- A low apron under the tail of a robotic mower. It keeps a shoe that comes from behind away from the blade.
- Datum: the axle's middle. Lengths run backward, heights up from the lawn.
- Blade circle: ends 44 behind. The apron's rear edge must lie at least 100 mm outside it.
- Body: flat floor at height 47, from 62 to 95 behind.
- Screw bosses: 70 and 91.5 behind, 75 either side of the centre, for 3.5 mm screws from below.
- Two corner guards beside the body end at height 47, reaching 149 to each side there.
- At least 40 mm must stay free above the lawn.
- Load: the tail comes down on a kerb, 70 N upward at the rear edge.
- Stones, wet grass, fertiliser. 4,000 a year.

The plate must reach far back from a short seat, so it works as a cantilever. Its curved rear edge lies 162 behind the axle, 118 mm beyond the blade circle.

I use 3 mm aluminium 5052, which stands wet grass well, and powder-coat it. Flat on the floor at 47, it leaves 44 mm above the lawn, and 41 mm under the screw heads. It is laser-cut with no bends.

Five slots, 8.5 mm wide, run back from 104. They weaken the plate near that line: 280 less 42.5 leaves about 237 mm of width. There 70 N at 58 mm gives 4,060 N mm on 356 mm³, 11 MPa, far below yield.

The kerb load levers the plate about the body's rear edge and pulls about 90 N on each front screw. The four holes are 4.5 mm, so they fit over moulded bosses that vary a little. The width of 280 mm also covers a little under half of the corner guards' undersides beside the body; their front ends and outer 9 mm stay bare.

CAD program (FreeCAD, mm):

```python
"""Rear plate. x runs forward from the axle's middle, so places behind it are negative; z = 0 is the plate's underside, 44 above the lawn."""

import FreeCAD as App
import Part
from FreeCAD import Vector

SIDES = (-1, 1)  # right, left
PLATE_SCREWS, TAIL_X = [(-70, 75), (-91.5, 75)], -162
REAR_PLATE_T = 3
PLATE_SLOTS, PLATE_SLOT_X, PLATE_SLOT_W = [(0, 17), (24, 15.5), (48, 10)], -104, 8.5  # y, length


def both(points):
    """The points and their twins across the centre line."""
    return [(p[0], side * p[1], *p[2:]) for p in points for side in (SIDES if p[1] else (1,))]


def polyline(*points):
    return Part.makePolygon([Vector(x, y, 0) for x, y in points])


def arc(*points):
    return Part.Arc(*[Vector(x, y, 0) for x, y in points]).toShape()


def prism(*parts):
    return Part.Face(Part.Wire(parts)).extrude(Vector(0, 0, REAR_PLATE_T))


def slot(length, y):
    r = PLATE_SLOT_W / 2
    front, back = PLATE_SLOT_X - r, PLATE_SLOT_X - length + r
    return prism(
        polyline((back, y - r), (front, y - r)),
        arc((front, y - r), (front + r, y), (front, y + r)),
        polyline((front, y + r), (back, y + r)),
        arc((back, y + r), (back - r, y), (back, y - r)),
    )


plate = prism(
    polyline((-65, 40), (-65, 102), (-73, 140), (-117, 140)),
    arc((-117, 140), (TAIL_X, 0), (-117, -140)),
    polyline((-117, -140), (-73, -140), (-65, -102), (-65, -40)),
    arc((-65, -40), (-70.5, 0), (-65, 40)),
)
corners = [
    e for e in plate.Edges
    if abs(e.CenterOfMass.y) > 130 and abs(e.CenterOfMass.z - REAR_PLATE_T / 2) < 0.01
]
plate = plate.makeFillet(4, corners)

holes = [slot(length, y) for length, y in both([(length, y) for y, length in PLATE_SLOTS])]
holes += [Part.makeCylinder(2.25, REAR_PLATE_T, Vector(x, y, 0)) for x, y in both(PLATE_SCREWS)]
plate = plate.cut(holes)

result = plate
Part.show(result)
```
